Two slip clutches protect the gears of a combat robot. In each, a disc spring squeezes a loose gear between friction washers. A slipping gear would drag the spring and unscrew the nut behind it. This part stops that and passes on the spring's force.

- Shaft: 9.98 mm diameter, with a lengthwise groove 3 mm wide whose floor is 4 mm from the axis.
- On one side: a friction washer, 20 mm outside and 10.2 mm inside.
- On the other: a disc spring, 20 mm outside, which bears with its outer edge.
- It must slide along the shaft as the friction washers wear.
- Harder-loaded clutch: 735 N from the spring, slipping at 3.2 N m, half of it through this part.
- Two a year, one for each clutch.

A flat ring with one inward tongue does both jobs. The tongue rides in the shaft's groove, so the ring can slide but not turn, and the nut behind it sees no drag.

The outside is 20 mm because the spring presses at its outer edge; a smaller ring would leave that edge unsupported. The 10.2 mm bore and a 2.8 mm tongue in the 3 mm groove leave 0.1 mm of play all round.

Thickness follows from the tongue. Half of 3.2 N m, taken 4.4 mm from the axis, is about 360 N. The tongue's flank touches the groove over only 0.66 mm of depth, so a 2 mm ring sees 360 / (2 × 0.66) = 270 MPa. At 1 mm that would be about 550 MPa, beyond the yield of C45 steel as supplied.

The shape is flat, so it is laser-cut complete with its tongue. Tumbling then takes off the burrs, which would score the friction washer.

The part in OpenSCAD (millimetres):

```openscad
// Clutch washer.

$fn = 96;

CLUTCH_D = 20;
CLUTCH_BORE = 10;
PRESSER = 2;
CLUTCH_GROOVE = [3, 1];  // for the tongue that keeps the pressure washer from turning
TONGUE_PLAY = 0.1;
eps = 0.01;

width = CLUTCH_GROOVE[0];
depth = CLUTCH_GROOVE[1];

module outline() {
    difference() {
        circle(CLUTCH_BORE / 2 + TONGUE_PLAY);
        translate([CLUTCH_BORE / 2 - depth + TONGUE_PLAY, -width / 2 + TONGUE_PLAY])
            square([CLUTCH_BORE, width - 2 * TONGUE_PLAY]);
    }
}

module washer() {
    difference() {
        cylinder(d = CLUTCH_D, h = PRESSER);
        translate([0, 0, -eps])
            linear_extrude(PRESSER + 2 * eps)
                outline();
    }
}

washer();
```
